Behind a bronze contact fork that warms in service, this piece keeps the two fingers pressed on a moving contact if the bronze relaxes. The bronze root is 1.5 mm thick, and from its M10 carriage bolt (square neck 10.6 mm at most) and its underside its fingers, each 10 mm wide and 53 mm over both, have their rear faces 51 mm forward, hang 32 mm down and are bent on a 6 mm inside radius; that is where the contact holds them, pushed back about 2.6 mm at 19.5 mm down from where they stand free. A collar 31.5 mm across must pass between the fingers, the housing's cheeks close in from 62 mm apart at 11 mm in front of the bolt to 40 mm at 12 mm behind it, and 30,000 are needed a year for outdoor use.

The bronze needs a spring behind it that stays springy when warm, so I stamp this from 0.8 mm stainless 301 in spring temper. It needs no plating, since it carries no current.

It follows the bronze closely: two fingers 10 mm wide, 53 mm over both, bent down on a 5.2 mm inside radius, so that its outer 6 mm nests in the bronze bend. The 33 mm between the fingers lets the 31.5 mm collar through. Behind the fingers the root narrows to 30 mm, because the housing's cheeks close in there. An 11 mm square hole takes the bolt.

Pushed back 2.6 mm, each finger returns roughly 15 N, from its 19 mm drop and 30 mm of flat. That bends the strip to about 280 MPa, low for spring-hard 301, so the force should last.

The program draws the fork free, as it is stamped. Its bend is 82 degrees, so that the fingers stand about 2.6 mm further forward where the contact meets them. Bent to 90 degrees, they would stand just where the contact holds them and return nothing.

CAD program (FreeCAD, mm):

```python
"""Backup fork, drawn free: its fingers stand 8 degrees further forward than the moving contact holds them.

Origin on the moving contact's pivot, x forward and z up: the bolt is at x = -64, the bronze root's underside at z = 30.
"""

import math

import FreeCAD as App
import Part
from FreeCAD import Vector

MID_Z = 238
PAD_T = 10
INSERT_Z = 172
LOWER_REACH = 72
SQUARE_HOLE = 11
BAR_T = 5
STRIP_T = 1.5
STRAP_W = 30
PIVOT_X, PIVOT_Z = 136, 24
WEB_T = 4
LOBE_AT = Vector(-11.6, 10.5, 0)
FORK_W, FINGER_W, FORK_SHOULDER, FORK_CROTCH, FORK_R, BACKUP_T = 53, 10, -53, -44, 2, 0.8  # the 31.5 mm collar passes between the fingers
FINGER_R = 6
FINGER_TIP = -2
FINGER_PRELOAD = 8  # degrees that the contact pushes the free fingers back, until they are square to the root
HINGE_TOP = MID_Z - INSERT_Z - PAD_T / 2 - PIVOT_Z
BOLT_X = LOWER_REACH - PIVOT_X
STRAP_Z = HINGE_TOP - WEB_T - STRIP_T / 2
FORK_Z = STRAP_Z - STRIP_T
FINGER_X = LOBE_AT.x + 0.05 - STRIP_T / 2  # middle of the bronze fingers, as they bear on the moving contact


def xz(x, z):
    return Vector(x, -FORK_W / 2, z)


def bent(back, top, front, tip, t, r, width, lean):
    """A strip that runs forward and bends down, with inside radius r; held square it reaches front and tip, free it leans forward."""
    a = math.radians(lean)
    x, z = front - (r + t) * math.tan((math.pi / 2 - a) / 2), top - t - r  # the bend's centre, set so that the outer faces still meet at front
    length = z - tip

    def finger(radius, down=0):
        """A point on the finger's face at this radius, some way down from the bend."""
        return x + radius * math.cos(a) + down * math.sin(a), z + radius * math.sin(a) - down * math.cos(a)

    def bend(radius):
        half = (math.pi / 2 + a) / 2
        middle = xz(x + radius * math.cos(half), z + radius * math.sin(half))
        return Part.Arc(xz(x, z + radius), middle, xz(*finger(radius))).toShape()

    def line(a, b):
        return Part.LineSegment(xz(*a), xz(*b)).toShape()

    profile = Part.Wire([
        line((back, top), (x, top)),
        bend(r + t),
        line(finger(r + t), finger(r + t, length)),
        line(finger(r + t, length), finger(r, length)),
        line(finger(r, length), finger(r)),
        bend(r),
        line((x, top - t), (back, top - t)),
        line((back, top - t), (back, top)),
    ])
    return Part.Face(profile).extrude(Vector(0, width, 0))


def rounded_cutter(x, y, length, width):
    """A tall block with round upright corners, from its low corner in x and y."""
    block = Part.makeBox(length, width, 2 * HINGE_TOP, Vector(x, y, -HINGE_TOP))
    upright = [e for e in block.Edges if e.BoundBox.ZLength > HINGE_TOP]
    return block.makeFillet(FORK_R, upright)


t = BACKUP_T
r = FINGER_R - BACKUP_T

strip = bent(BOLT_X - 11, FORK_Z - STRIP_T / 2, FINGER_X - STRIP_T / 2, FINGER_TIP, t, r, FORK_W, FINGER_PRELOAD)

# a square hole at the carriage bolt
hole = Part.makeBox(
    SQUARE_HOLE, SQUARE_HOLE, 2 * BAR_T,
    Vector(BOLT_X - SQUARE_HOLE / 2, -SQUARE_HOLE / 2, FORK_Z - BAR_T),
)

crotch_w = FORK_W - 2 * FINGER_W
crotch = rounded_cutter(FORK_CROTCH, -crotch_w / 2, FORK_W, crotch_w)
shoulders = [
    rounded_cutter(FORK_SHOULDER - FORK_W, y - STRAP_W / 2, FORK_W, STRAP_W)
    for y in (-STRAP_W, STRAP_W)
]

fingers = strip.cut(hole).cut(crotch)
for shoulder in shoulders:
    fingers = fingers.cut(shoulder)

result = fingers
Part.show(result)
```
